This wheel carrier swings endlessly about a vertical axis under a robot vacuum, 60,000 a year, and takes 10 N of weight and 10 N of pull at the floor, among dust. From the floor on that axis, it holds a 4 mm axle along x at z 16.5 between wheel hubs 27.4 mm apart, and houses a crown gear 18.2 mm across whose hub thrusts at x 11.4, and a bevel pinion on a 4 mm upright shaft that thrusts up at z 28.8; a cap closes it below z 16.5 with 2.2 mm screws at y ±14.5 and 2 mm pegs at (−7, −14) and (7, 14). Above, a 15 × 1 mm washer rests on it at z 30.8, and it turns in two greased bores, 9.2 mm from z 31.8 to 35.8 and 7.8 mm from z 46.5 to 50.5.

Everything slides here, so the turret is moulded in acetal. It splits at the axle's centre: its half-bores and the cap's close round the axle, which is laid in with its gear already on.

A stepped neck, 9 and 7.6 mm across, runs in the two bores with 0.2 mm of play. The 10 N pull acts 33.8 mm below the lower bore's middle, and the bores' middles are 14.7 mm apart, so the upper one gives 23 N. Just above the lower journal, where the hollow neck is 8 mm across, that bends it by 258 N mm, or about 6 MPa.

The shaft's bore is close for only its first 4 mm, next to the pinion, and opens upward, so a tilting neck does not lean on the shaft. The gear room is 23 × 19.2 mm. Its 2 mm end walls and roof take the gears' thrust, and its long sides are 1.3 mm. The width of 27 mm leaves 0.4 mm between the wheel hubs, but the axle floats only about 0.2 mm, as the crown gear's hub all but touches its end wall.

The part in CadQuery (millimetres):

```python
"""Turret."""

from math import radians, tan
import cadquery as cq

DRAFT = 1
FINE_DRAFT = 0.6  # ribs, bosses and bores
CLOSE_PLAY = 0.2
SMALL_PILOT = 1.7
SMALL_BOSS = 4.8
RIB = 1.4
WHEEL_D = 33
AXLE_Z = WHEEL_D / 2
TURRET_D, TURRET_W, BARREL_D, EAR_THICK, CAP_SCREW_Y = 39, 27, 21.8, 2, 14.5
BARREL_WALL, TURRET_TOP, CAP_PEGS = 1.3, 30.8, [(-7, -14), (7, 14)]
TURRET_ROOF = TURRET_TOP - EAR_THICK
SHAFT_D = 4
NECK_D = 9
NECK_TIP_D = 7.6
NECK_TOP = 50.2
LAND = 4
SLEEVE_TOP = 50.5
WASHER_T = 1


def lean(height, draft=DRAFT):
    """How far a drafted face leans over a height."""
    return abs(height) * tan(radians(draft))


def oblong(length, width, corner=0):
    outline = cq.Sketch().rect(length, width)
    return outline.vertices().fillet(corner).reset() if corner else outline


def prism(outline, root, tip, draft=DRAFT):
    """An outline extruded from the height root to the height tip; it narrows by the draft on the way."""
    return cq.Workplane("XY", origin=(0, 0, root)).placeSketch(outline).extrude(tip - root, taper=draft)


def boss(d, root, tip, draft=FINE_DRAFT):
    """A round boss, d across at its tip, and wider at its root by the draft."""
    return turned((0, root), (d / 2 + lean(tip - root, draft), root), (d / 2, tip), (0, tip))


def turned(*corners):
    """A profile of (radius, height) corners revolved about z."""
    return cq.Workplane("XZ").polyline(corners).close().revolve(360, (0, 0, 0), (0, 1, 0))


def turret_flange(bottom):
    plane = cq.Workplane("XY", origin=(0, 0, bottom))
    return plane.circle(TURRET_D / 2).extrude(EAR_THICK).intersect(
        plane.rect(TURRET_W, TURRET_D + 1).extrude(EAR_THICK)
    )


room_w, room_l = TURRET_W - 2 * EAR_THICK, BARREL_D - 2 * BARREL_WALL
housing = prism(oblong(TURRET_W, BARREL_D, 2.5), AXLE_Z + EAR_THICK, TURRET_TOP).faces(">Z").edges().fillet(1.5)
turret = turret_flange(AXLE_Z).union(housing)

screw_boss = boss(SMALL_BOSS, AXLE_Z + EAR_THICK, AXLE_Z + 7)
pilot = turned(
    (0, AXLE_Z),
    (SMALL_PILOT / 2 + 0.3, AXLE_Z),
    (SMALL_PILOT / 2, AXLE_Z + 0.3),
    (SMALL_PILOT / 2, AXLE_Z + 5.6),
    (0, AXLE_Z + 5.6),
)
for y in (-CAP_SCREW_Y, CAP_SCREW_Y):
    turret = turret.union(screw_boss.translate((0, y, 0))).cut(pilot.translate((0, y, 0)))

turret = (
    turret
    .union(prism(oblong(RIB, 2 * CAP_SCREW_Y - 3), AXLE_Z + EAR_THICK, AXLE_Z + 6, FINE_DRAFT))
    .cut(prism(oblong(room_w, room_l, 1), AXLE_Z, TURRET_ROOF))
    .cut(
        cq.Workplane("YZ", origin=(0, 0, AXLE_Z))
        .circle((SHAFT_D + CLOSE_PLAY) / 2)
        .extrude(TURRET_W, both=True)
    )
)

# Neck with two journals
low, high, step, taper = NECK_D / 2, NECK_TIP_D / 2, TURRET_TOP + WASHER_T + LAND, lean(LAND, FINE_DRAFT)
neck = turned(
    (0, TURRET_TOP),
    (low + lean(WASHER_T, FINE_DRAFT), TURRET_TOP),
    (low - taper, step),
    (high + 0.2, step + 1.5),
    (high + taper, SLEEVE_TOP - LAND),
    (high, NECK_TOP - 0.4),
    (high - 0.4, NECK_TOP),
    (0, NECK_TOP),
)

# The shaft bears only next to its pinion, and in a bearing above the neck; the bore opens upward, so that the neck never leans on it
r = (SHAFT_D + CLOSE_PLAY) / 2
bore = turned(
    (0, TURRET_ROOF),
    (r, TURRET_ROOF),
    (r, TURRET_ROOF + LAND),
    (r + 0.25, NECK_TOP - 0.3),
    (r + 0.55, NECK_TOP),
    (0, NECK_TOP),
)
turret = turret.union(neck).cut(bore)

# Two sockets locate the cap
sockets = cq.Workplane("XY", origin=(0, 0, AXLE_Z)).pushPoints(CAP_PEGS).circle(2.1 / 2).extrude(EAR_THICK)

result = turret.cut(sockets)
```
